Where two tables of a robot track meet, each corner needs a seat for a levelling pad. Take the table's end and the leg's outer face as datums.

- The hollow leg reaches 120 mm from the end and 80 mm in from the outer face. It is open at the top and must be closed.
- Behind it an 80 mm wide rail continues at the same height, flush with the outer face. A 120 mm wide cross tube runs inward from the leg, its top level with the leg's.
- The pad is 252 mm long and 140 wide, 19 mm thick. Its middle lies 216 mm from the end and 70 mm from the outer face.
- Two M16 x 35 bolts hold the pad from above, 126 and 306 mm from the end and 40 mm from the outer face. Nothing can be reached from below.
- Up to 8 kN presses down 216 mm from the end and 100 mm from the outer face.

The seat is welded on. 240 a year.

One plate does both jobs: it seats the pad and runs on to the table's end, where it closes the leg. That makes it 342 x 140 mm, plasma-cut from S235, with 8 mm corners.

The bolts can't have nuts inside closed tubes, so the plate itself is tapped M16, right through, before it is welded on. Thickness follows from that thread. A 35 mm bolt through a 19 mm pad leaves 16 mm, one full diameter, and a 19 mm plate holds all of it without the bolt coming through.

The load lands 20 mm inside the rail's inner face. It doesn't spread over the pad's whole length. At 45 degrees, through the pad's 19 mm and along the 20 mm lever, it reaches about 78 mm of plate. 8,000 x 20 / (78 x 19² / 6) is about 34 MPa, against a yield of about 225 for S235 this thick, so the overhang needs no rib. The plate's 140 mm width also reaches 60 mm over the cross tube, which gives a third member to weld to.

The model, in CadQuery:

```python
"""Joint top plate. Runs on to the table's end, where it closes the leg.

Origin: on the plate's underside, below the pad's middle. The table's end is at y = 216, the leg's outer face at x = 70.
"""

import cadquery as cq

T20 = 19.05
SECTION = 3000
BRACKET_PITCH = 856
STATIONS = [k * BRACKET_PITCH for k in (-1.5, -0.5, 0.5, 1.5)]  # the pads' middles, from the middle of a 3 m length of track
STAND_W = 750
STAND_WALL = 4
LEG_W = 80
LEG_X = (STAND_W - LEG_W) / 2
PAD_L = 252
PAD_W = 140
PAD_BOLTS = 180
PAD_X = (STAND_W - PAD_W) / 2
JOINT_PLATE_END = SECTION / 2 - STATIONS[-1]


def grid(across, along, x=0, y=0):
    """The corners of a rectangular hole pattern; a zero side gives a pair."""
    return sorted({(x + i * across / 2, y + j * along / 2) for i in (-1, 1) for j in (-1, 1)})


PAD_HOLES = grid(0, PAD_BOLTS, x=LEG_X - PAD_X)

result = (
    cq.Workplane("XY", origin=(0, -PAD_L / 2, 0))
    .box(PAD_W, PAD_L / 2 + JOINT_PLATE_END, T20, centered=(True, False, False))
    .edges("|Z")
    .fillet(2 * STAND_WALL)
    .faces(">Z")
    .workplane(origin=(0, 0, T20))
    .pushPoints(PAD_HOLES)
    .hole(16)
)
```
